This shell closes the top of a delivery robot's base, between the skirt and the body. x is from the centreline, y behind the drive axle, z above the floor (mm).

- Skirt below: rim at z 96, 430 x 750, corners R85.
- Body sides above: lower edge at z 264, outer face at x ±207. Staff must get their fingers under that edge.
- Body front above: it overhangs the base from y -97 forward, with its underside at z 211 there and rising 3° toward the front.
- A frame 310 wide passes up through it, with cables to y 323.
- Laser scanner: 50 across at y -266. It must see level at z 164, ahead and to both sides.
- Supports with M4 threads: tops at z 124 at (±138, -300), and at z 260 at (±187, -60), (±187, 105) and (±187, 270).
- Charging contacts at the rear: 112 wide, z 98 to 178.
- Right side as seen from the front (x positive): 16 mm key switches at y -110, z 153 and 178.
- Both sides: lights 210 x 14 at y 175, z 176.
- Range sensors look ahead at x ±80, z 181.
- Rubber plugs close two 5 mm holes beside them, at x ±188, z 181.
- Disinfectant daily. 200 a year, without hardened moulds.

The cover is large, doubly curved and needed only 200 times a year, so I thermoform it in ABS and rout the openings afterwards. Forming about doubles the sheet's area, so a wall of 3 mm on average takes 6 mm sheet. The sides lean in over a shoulder, from x 215 at the foot to about 205 at the top, so the shell comes off its tool.

The scanner sets the front. The nose stays low and swells to a mound at z 148, 16 mm under the scan plane, with a 54 mm hole for the scanner. Behind it the neck rises to z 205, then a step leads up to the rear deck at z 263.

The window in the top is 332 mm wide and runs from y -152 to 334, which clears the frame by 11 mm a side. Finger recesses 90 mm long open upward under the body's edge, so they make no undercut. At the nose, two dimples bring the wall down to the low supports. A notch 115 mm wide leaves 1.5 mm beside the charging contacts. Its two upper corners are R3, as a 6 mm router bit leaves them: a router can't cut sharp ones, and ABS would start to crack there. Even a square corner on the contacts would clear them by 0.9 mm.

The model, in build123d:

```python
"""Base cover."""

import functools
import math
from bisect import bisect
from itertools import accumulate
from build123d import *

WALL = 3  # formed ABS
TOOL_PAST, RIM_R = 5, 6
GLUE = 0.1
BASE_HALF, BASE_END, BASE_R, BASE_BOW = 215, 375, 85, 3000
SKIRT_TOP = 96
COVER_LOW, COVER_TOP = 96.5, 263
BODY_HALF = 208
BODY_BACK = 366
BODY_R = 60
SIDE_HALF = BODY_HALF - 1
COVER_ROWS = [(COVER_LOW, BASE_HALF, -BASE_END, BASE_END, BASE_R, BASE_R), (COVER_TOP, SIDE_HALF, -BODY_BACK, BODY_BACK, BASE_R - 9, BODY_R + 1)]
NOSE_LINE, NOSE_BLENDS, NOSE_EDGE = [(-400, 120), (-208, 142.5), (-187, 205), (0, 205)], (55, 19), 16  # the nose's top, seen from the side
COVER_STEP, COVER_STEP_R, COVER_EDGE = (-100, -91), 14, 8
WAIST_LINE, WAIST_BLEND = [(218, 122), (210.5, 140), (204.5, 270)], 12  # the cover's side steps in over a shoulder, seen from the front
GRIP_Y, GRIP_Z, GRIP_L, GRIP_DEEP, GRIP_R = 117, 249, 90, 7, 3  # finger recess under each side shell
SCANNER_Y = -266
SCANNER_D = 50
MOUND_BLEND = 30
MOUND_ROWS = [(114, 160, -98, 98, 95, 95), (130, 108, -70, 70, 67, 67), (141, 62, -49, 49, 46, 46), (148, 35, -34, 34, 32, 32)]
NOSE_SCREWS, NOSE_SEAT = [(x, -300) for x in (-138, 138)], 127
NECK_EYES, NECK_PLUGS, NECK_Z, NECK_EYE_D, PLUG_D = (-80, 80), (-188, 188), 181, 10, 5
STRIP_Y, STRIP_Z, STRIP_L, STRIP_H = 175, 176, 210, 14
SAW_D, SAW_X, SAW_RUN = 63, 218.5, STRIP_L - 56.5
KEY_Y = -110
KEY_Z = 153
RELEASE_Z = 178
REARWARD = Plane((0, 0, 0), x_dir=(-1, 0, 0), z_dir=(0, 1, 0))
REAR = (0, 1, 0)
RIGHT = (1, 0, 0)
pairs = lambda x, ys: [(i * x, y) for y in ys for i in (-1, 1)]
CLEAR = {3: 3.4, 4: 4.5, 5: 5.5, 6: 6.6, 8: 9}
PANEL_PLAY = 0.2  # round a threaded neck
CONTACT_Z = 138
BLOCK_Y = 353
BLOCK_SIZE = (112, 80, 19)
CONTACT_NOTCH = (BLOCK_SIZE[0] / 2 + 1.5, CONTACT_Z + BLOCK_SIZE[1] / 2 + 1.5)
NOTCH_R = 3  # routed upper corners
COVER_WINDOW = (166, -152, 334)
SHELL_BLOCK_HOLE = 17
SHELL_BLOCK_Y = (-60, 105, 270)
SHELL_SCREW_X = SIDE_HALF - WALL - GLUE - SHELL_BLOCK_HOLE


def outline(level, half, low, high, low_r, high_r, bows=(None, None)):
    """A rounded oblong at z = level; each end is bowed to its radius in bows, or straight."""
    edges, sides = [], []
    for way, end, r, bow in ((-1, low, low_r, bows[0]), (1, high, high_r, bows[1])):
        lean = math.asin((half - r) / (bow - r)) if bow else 0
        centre = end - way * (r + ((bow - r) * (1 - math.cos(lean)) if bow else 0))
        on = lambda side, a: Vector(side * way * (half - r + r * math.sin(a)), centre + way * r * math.cos(a), level)
        middle = (lean + math.pi / 2) / 2
        edges.append([Edge.make_three_point_arc(on(1, math.pi / 2), on(1, middle), on(1, lean)),
                      Edge.make_three_point_arc(on(1, lean), (0, end, level), on(-1, lean)) if bow else Edge.make_line(on(1, 0), on(-1, 0)),
                      Edge.make_three_point_arc(on(-1, lean), on(-1, middle), on(-1, math.pi / 2))])
        sides.append((on(1, math.pi / 2), on(-1, math.pi / 2)))
    return Wire([*edges[0], Edge.make_line(sides[0][1], sides[1][0]), *edges[1], Edge.make_line(sides[1][1], sides[0][0])])


def between(xs, ys, x):
    k = min(max(bisect(xs, x) - 1, 0), len(xs) - 2)
    return ys[k] + (ys[k + 1] - ys[k]) * (x - xs[k]) / (xs[k + 1] - xs[k])


def flowing(rows, each=12):
    """Many rows, on curves that pass through the given ones and never overshoot them."""
    steps = [math.hypot(b[0] - a[0], max(abs(v - u) for u, v in zip(a[1:4], b[1:4]))) for a, b in zip(rows, rows[1:])]
    rates = [[(v - u) / h for u, v in zip(a, b)] for a, b, h in zip(rows, rows[1:], steps)]
    blend = lambda p, q, g, h: 3 * (g + h) / ((g + 2 * h) / p + (2 * g + h) / q) if p * q > 0 else 0
    slopes = [rates[0], *([blend(p, q, g, h) for p, q in zip(a, b)] for a, b, g, h in zip(rates, rates[1:], steps, steps[1:])), rates[-1]]
    return [tuple((1 + 2 * t) * (1 - t) ** 2 * a + t * (1 - t) ** 2 * h * p + t * t * (3 - 2 * t) * b + t * t * (t - 1) * h * q for a, b, p, q in zip(rows[k], rows[k + 1], slopes[k], slopes[k + 1]))
            for k, h in enumerate(steps) for t in (i / each for i in range(each))] + [rows[-1]]


def inward(rows, wall):
    """The rows of the face that lies one wall inside."""
    corner = math.sqrt(2) - 1
    reaches = [(half, -low, high, (half - low) / math.sqrt(2) - corner * low_r, (half + high) / math.sqrt(2) - corner * high_r) for _, half, low, high, low_r, high_r in rows]
    levels, lines = [r[0] for r in rows], []
    for line in zip(*reaches):
        ends = [(max(k - 1, 0), min(k + 1, len(rows) - 1)) for k in range(len(rows))]
        leans = [math.atan2(line[a] - line[b], levels[b] - levels[a]) for a, b in ends]
        moved = [(z - wall * math.sin(a), s - wall * math.cos(a)) for z, s, a in zip(levels, line, leans)]
        lines.append(list(zip(*(p for k, p in enumerate(moved) if all(p[0] < q[0] for q in moved[k + 1:])))))
    top = levels[-1] - wall
    out = []
    for z in [levels[0], *(z for z in max(lines, key=lambda l: l[1][0] - l[1][-1])[0] if levels[0] + 0.1 < z < top - 0.005), top]:
        half, low, high, low_c, high_c = (between(*line, z) for line in lines)
        out.append((z, half, -low, high, ((half + low) / math.sqrt(2) - low_c) / corner, ((half + high) / math.sqrt(2) - high_c) / corner))
    return out


def skin(rows, wall=0, bows=(None, None), at=Plane.XY, count=24):
    """A smooth solid through the rows, along the z of at. With wall: the room inside it, which runs on past the rim as the forming tool does."""
    rows = flowing(rows)
    if wall:
        run_on = [tuple(a + (a - b) * d / (rows[1][0] - rows[0][0]) for a, b in zip(rows[0], rows[1])) for d in (TOOL_PAST, TOOL_PAST / 2)]
        rows = inward(run_on + rows, wall)
    moves = [(b[0] - a[0], max(abs(v - u) for u, v in zip(a[1:4], b[1:4]))) for a, b in zip(rows, rows[1:])]
    leans = [math.atan2(*m) for m in moves]
    run = [0, *accumulate(math.hypot(*m) + 30 * abs(a - b) for m, a, b in zip(moves, leans, leans[:1] + leans))]
    rim = (0.1, 0.25, 0.5) if count > 10 else ()  # close sections keep the ends true
    picked = [[between(run, column, run[-1] * k / (count - 1)) for column in zip(*rows)] for k in (0, *rim, *range(1, count - 1), *(count - 1 - r for r in rim[:0:-1]), count - 1)]
    return Solid.make_loft([at * outline(*row, [b and b - wall for b in bows]) for row in picked])


def drafted(rows, wall, bows):
    """A solid with straight, leaning sides between two rows. With wall: the room inside it."""
    at = lambda z: [between([r[0] for r in rows], column, z) for column in zip(*rows)]
    ends = [at(rows[0][0] - TOOL_PAST), at(rows[1][0] - wall)] if wall else rows
    return Solid.make_loft([outline(z, half - wall, low + wall, high - wall, low_r - wall, high_r - wall, [b and b - wall for b in bows]) for z, half, low, high, low_r, high_r in ends], ruled=True)


def dent(at, w, h, r, depth, flare, wall=0):
    """What a recess takes away: its floor lies on at, its sides open by flare a millimetre of depth. With wall: the same, seen from inside."""
    grow = wall * math.tan(math.atan2(1, flare) / 2)
    with BuildPart() as taken:
        for level, more in ((-wall, grow), (depth - wall, grow + depth * flare)):
            with BuildSketch(at.offset(level)):
                if w == h == 2 * r:
                    Circle(r + more)
                else:
                    RectangleRounded(w + 2 * more, h + 2 * more, r + more)
        loft(ruled=True)
    return taken.part


def sink(body, wall, *hollows):
    """The body with recesses, their rims rounded."""
    for hollow in hollows:
        cut, skins = body - hollow, (hollow.shell(), body.shell())
        body = cut.fillet(RIM_R - wall, [e for e in cut.edges() if all(s.distance_to(e @ 0.5) < 0.001 for s in skins)])
    return body


def waist(side, wall):
    """What the shoulder takes off one side of the base cover."""
    with BuildPart() as taken:
        with BuildSketch(Plane.XZ) as section:
            corners = [(side * x, z) for x, z in (*WAIST_LINE, (WAIST_LINE[0][0], WAIST_LINE[-1][1]))]
            Polygon(*corners[::-side], align=None)
            fillet(section.vertices().sort_by_distance(corners[1])[0], WAIST_BLEND)
            if wall:
                offset(amount=wall, kind=Kind.INTERSECTION)
        extrude(amount=BASE_END, both=True)
    return taken.part


def grip(side, wall):
    taken = dent(Plane((side * (SIDE_HALF + GRIP_DEEP), GRIP_Y, GRIP_Z)), 4 * GRIP_DEEP, GRIP_L, 12, 20, 0.3, wall)
    return taken.fillet(GRIP_R + wall, taken.faces().sort_by(Axis.Z)[0].edges())


@functools.cache
def cover_body(wall=0):
    with BuildPart() as body:
        add(drafted(COVER_ROWS, wall, (BASE_BOW, BASE_BOW)))
        with BuildSketch(Plane.YZ) as side:
            Polygon(*NOSE_LINE, (0, 0), (NOSE_LINE[0][0], 0), align=None)
            for corner, r in zip(NOSE_LINE[1:], NOSE_BLENDS):
                fillet(side.vertices().sort_by_distance(corner)[0], r)
            if wall:
                offset(amount=-wall, kind=Kind.INTERSECTION)
        extrude(amount=BASE_END, both=True, mode=Mode.INTERSECT)
        fillet([e for e in body.edges() if min((e @ 0).Z, (e @ 1).Z) > COVER_LOW + 1 and (abs((e @ 0.5).X) > BODY_HALF - 10 or (e @ 0.5).Y < NOSE_SCREWS[0][1])], NOSE_EDGE - wall)
        rear = drafted([(z, half, step, back, COVER_STEP_R, r) for (z, half, _, back, _, r), step in zip(COVER_ROWS, COVER_STEP)], wall, (None, BASE_BOW))
        add(rear.fillet(COVER_EDGE - wall, rear.faces().sort_by(Axis.Z)[-1].edges()))
        mound = skin(MOUND_ROWS, wall, at=Plane((0, SCANNER_Y, 0)), count=10)
        add(mound)
        fillet([e for e in body.edges() if max((e @ 0).Z, (e @ 1).Z) < MOUND_ROWS[-1][0] - wall - 0.6 and mound.shell().distance_to(e @ 0.5) < 0.001], MOUND_BLEND + wall)
    dimples = [dent(Plane((x, y, NOSE_SEAT)), 9, 9, 4.5, 8, 0.8, wall) for x, y in NOSE_SCREWS]
    return sink(body.part, wall, *dimples, *(hollow(i, wall) for hollow in (waist, grip) for i in (-1, 1)))


def on_cover_side(y, z):
    """The place on the right side of the base cover, with z along its normal."""
    xs, zs = zip(*WAIST_LINE[1:])
    return Plane((between(zs, xs, z), y, z), x_dir=REAR, z_dir=(zs[1] - zs[0], 0, xs[0] - xs[1]))


def on_neck(x):
    ys, zs = zip(*NOSE_LINE[1:3])
    return Plane((x, between(zs, ys, NECK_Z), NECK_Z), x_dir=RIGHT, z_dir=(0, zs[0] - zs[1], ys[1] - ys[0]))


def span(x0, x1, y0, y1, r=0):
    """A rectangle from its four sides, with corners of radius r."""
    with BuildSketch() as shape:
        with Locations(((x0 + x1) / 2, (y0 + y1) / 2)):
            RectangleRounded(abs(x1 - x0), abs(y1 - y0), r) if r else Rectangle(abs(x1 - x0), abs(y1 - y0))
    return shape.sketch


def cover_openings():
    """Seen from above: the openings in the top, and the slots in the sides; and the notch, seen from behind."""
    with BuildSketch() as above:
        add(span(-COVER_WINDOW[0], COVER_WINDOW[0], *COVER_WINDOW[1:], 12))
        with Locations((0, SCANNER_Y)):
            Circle(SCANNER_D / 2 + 2)
    with BuildSketch() as side:  # a slitting saw runs out at their ends
        with Locations(pairs(SAW_X, (STRIP_Y,))):
            SlotCenterToCenter(SAW_RUN, SAW_D, rotation=90)
    behind = span(-CONTACT_NOTCH[0], CONTACT_NOTCH[0], SKIRT_TOP - NOTCH_R, CONTACT_NOTCH[1], NOTCH_R)  # its lower corners lie below the rim
    return above.sketch, side.sketch, behind


def through(planes, d, reach=8):
    """Drills through the wall at each of the planes."""
    with BuildPart() as drills:
        with Locations(planes):
            Cylinder(d / 2, 2 * reach)
    return drills.part


def prism(shape, plane, low, high):
    with BuildPart() as solid:
        with BuildSketch(plane.offset(low)):
            add(shape)
        extrude(amount=high - low)
    return solid.part


def cover_holes():
    return [(CLEAR[4], [Plane((x, y, NOSE_SEAT)) for x, y in NOSE_SCREWS] + [Plane((x, y, COVER_TOP)) for x, y in pairs(SHELL_SCREW_X, SHELL_BLOCK_Y)]),
            (16 + PANEL_PLAY, [on_cover_side(KEY_Y, z) for z in (KEY_Z, RELEASE_Z)]), (NECK_EYE_D, [on_neck(x) for x in NECK_EYES]), (PLUG_D, [on_neck(x) for x in NECK_PLUGS])]


def flat(shape, t, low=0):
    return prism(shape, Plane.XY, low, low + t)


above, side, behind = cover_openings()
with BuildPart() as cover:
    add(cover_body())
    add(cover_body(WALL), mode=Mode.SUBTRACT)
    add(prism(above, Plane.XY, NOSE_SEAT, COVER_TOP + 1), mode=Mode.SUBTRACT)
    add(flat(side, STRIP_H + 2 * GLUE, STRIP_Z - STRIP_H / 2 - GLUE), mode=Mode.SUBTRACT)
    add(prism(behind, REARWARD, BLOCK_Y, BASE_END), mode=Mode.SUBTRACT)
    for d, planes in cover_holes():
        add(through(planes, d, 6), mode=Mode.SUBTRACT)

result = cover.part
```
